A car's charge-air cooler hangs between two lower supports. We need the piece that joins its tank to the support at each end: 200,000 a year.

The datum lies midway between two rubber bushes on the tank, in the inboard face of their grooves. The bushes stand 14 mm above and 14 mm below it. Each groove is 20 mm across and 3 mm wide, between 24 mm lips. The support offers two M6 rivet nuts, 67 mm forward of the datum and 9 mm above and below it. Their flat heads lie 7 mm outboard of the datum. The bolts have flanges 14.2 mm across and go in from the inboard side. Between bushes and bolts a domed rivet head, 10 mm across, stands out from the support. Its middle is 28 mm forward of the datum and level with it, and its top lies 3.5 mm outboard. The plastic ear that it holds lies 5.5 mm outboard and reaches 41 mm forward.

The cooler weighs 4 kg with its share of the hoses. Shocks put 100 N vertically on each end, and 80 N sideways, which one end may have to take alone. Salt water and stones reach the place.

The bush grooves ask for 3 mm sheet, and the bolt faces lie further outboard, so the piece is a flat plate with a 4 mm step: 4 mm of step plus 3 mm of sheet meets the nuts' heads at 7 mm.

The sideways load tests the thickness. 80 N acts about 60 mm from the edge of the bolts' flanges, which is 4,800 Nmm on a strip 38 mm wide, or 84 MPa. 5052-H32 yields at about 190 MPa and resists salt without paint. At 2 mm the strip would be right at yield.

The step rises at 15°, a gentle form for a progressive die, and ends before the bolts' flanges begin. It starts 42 mm forward of the datum, past the rivet and its ear; up to there the plate is flat, and at rest it clears the rivet's head by 0.5 mm. The plate is 58 mm high round the 20 mm bush holes and narrows to 38 mm at the 6.6 mm bolt holes. It is the same above and below its middle, so one part turned over fits both ends.

The model, in OpenSCAD:

```openscad
// Intercooler bracket. Holds an air tank's two bushes, and steps out to the lower support; x runs to the car's front, z out of its side.

$fn = 96;

CLEAR_M6 = 6.6;
RIVET_NUT_HEAD = 1.5;
SUPPORT_X = 369;
SUPPORT_W = 44;
SEAT_T = 3;
PACK_X = 7;  // the cooler's core stands this far off the car's middle
AIR_LENGTH = 460;
HEADER_T = 2.5;
GASKET_SET = 3;
AIR_TANK = 94;
// intercooler mounts
AIR_PIN_Y = 50;
AIR_PIN_HALF = 14;
AIR_BOLT_Y = 117;
AIR_BOLT_HALF = 9;
JOGGLE_Y = 92;
JOGGLE_ANGLE = 15;
BUSH_D = 20;
BUSH_LIP = 2;

AIR_COLLAR_X = PACK_X + AIR_LENGTH / 2 + HEADER_T + GASKET_SET + AIR_TANK;
AIR_MOUNT_X = AIR_COLLAR_X + BUSH_LIP;
JOGGLE = SUPPORT_X - SUPPORT_W / 2 - RIVET_NUT_HEAD - SEAT_T - AIR_MOUNT_X;

knee = JOGGLE_Y - AIR_PIN_Y;
bolts = AIR_BOLT_Y - AIR_PIN_Y;
wide = AIR_PIN_HALF + 15;
narrow = AIR_BOLT_HALF + 10;
half = [[-15, wide, 14], [12, wide, 20], [32, narrow, 20], [bolts + 11, narrow, 6]];

step = knee + JOGGLE / tan(JOGGLE_ANGLE);
shift = SEAT_T * tan(JOGGLE_ANGLE / 2);

// The arc of radius r that rounds corner p between its neighbours a and b
function corner(a, p, b, r) =
    let (
        u = (a - p) / norm(a - p),
        v = (b - p) / norm(b - p),
        inner = acos(u * v),
        centre = p + (u + v) / norm(u + v) * r / sin(inner / 2),
        from = p + u * r / tan(inner / 2) - centre,
        start = atan2(from.y, from.x),
        sweep = sign(u.y * v.x - u.x * v.y) * (180 - inner),
        n = ceil($fn * abs(sweep) / 360)
    )
    [for (i = [0:n]) centre + r * [cos(start + sweep * i / n), sin(start + sweep * i / n)]];

// A polygon of [x, y, r] corners, each rounded to its own r
module rounded_polygon(points) {
    n = len(points);
    xy = [for (p = points) [p.x, p.y]];
    polygon([
        for (i = [0:n - 1])
            each points[i][2] == 0
                ? [xy[i]]
                : corner(xy[(i + n - 1) % n], xy[i], xy[(i + 1) % n], points[i][2])
    ]);
}

// The joggled strip, with concentric bends
module strip() {
    rotate([90, 0, 0])
        linear_extrude(2 * (wide + 5), center = true)
            rounded_polygon([
                [-20, 0, 0],
                [knee, 0, 2 * SEAT_T],
                [step, JOGGLE, SEAT_T],
                [bolts + 20, JOGGLE, 0],
                [bolts + 20, JOGGLE + SEAT_T, 0],
                [step - shift, JOGGLE + SEAT_T, 2 * SEAT_T],
                [knee - shift, SEAT_T, SEAT_T],
                [-20, SEAT_T, 0],
            ]);
}

// The outline, seen from the car's side
module outline() {
    linear_extrude(40, center = true)
        rounded_polygon(concat(
            half,
            [for (i = [len(half) - 1:-1:0]) [half[i].x, -half[i].y, half[i][2]]]
        ));
}

module bracket() {
    difference() {
        intersection() {
            strip();
            outline();
        }
        for (hole = [[0, AIR_PIN_HALF, BUSH_D], [bolts, AIR_BOLT_HALF, CLEAR_M6]], side = [-1, 1])
            translate([hole.x, side * hole.y, 0])
                cylinder(d = hole[2], h = 40, center = true);
    }
}

bracket();
```
